- Names the five conductors at one end of a busway section, so that the fitter joins like to like.
- It lies on the flat top of a cast epoxy body. The flat is 296 mm long and 106 mm wide; measure from its centre, X along the conductors.
- Conductor centres: PE at Y = +40.6, L1 at +20.3, L2 at 0, L3 at –20.3 and N at –40.6. The outermost faces lie at +42.6 and –43.6.
- A rating label covers the same face out to X = ±75.
- The label's centre sits at X = 132 or –132.
- Surface up to about 76 °C in 35 °C air; damp, dust and corrosive vapour.
- No load except handling and wiping.
- Needed: 4,000 a year.

Each name should sit directly over its own conductor, so the label runs across the body and spans all five. Its 94 mm width passes the outermost conductor faces by 3.4 and 4.4 mm and leaves 6 mm of flat on either side. The outline fits either way round, but the names don't: half a turn would name N as PE and swap L1 with L3. At both ends, stick it down with PE over the 4 mm bar, the only one thinner than 6 mm.

Along the conductors it measures 24 mm. Centred at X = 132 it covers 120 to 144, which is 45 mm clear of the rating label and 4 mm short of the flat's end, so no edge hangs over.

Self-adhesive polyester film suits the warm, damp surface and needs no holes in the insulation. Film, laminate and adhesive together are 0.2 mm thick. A steel-rule die cuts the outline in one stroke, with 1.5 mm corner radii, because square corners lift first when the surface is wiped.

CAD program (CadQuery, mm):

```python
"""Phase label. Names the five bars at one end.

The origin is the label's own centre, not the body's; the adhesive side lies on Z = 0.
"""

import cadquery as cq

LABEL_THICKNESS = 0.2  # film, laminate and adhesive
LABEL_CORNER = 1.5
PHASE_LABEL_LENGTH = 24
PHASE_LABEL_WIDTH = 94
length = PHASE_LABEL_LENGTH
width = PHASE_LABEL_WIDTH

film = (
    cq.Workplane("XY")
    .rect(length, width)
    .extrude(LABEL_THICKNESS)
    .edges("|Z")
    .fillet(LABEL_CORNER)
)

result = film
```
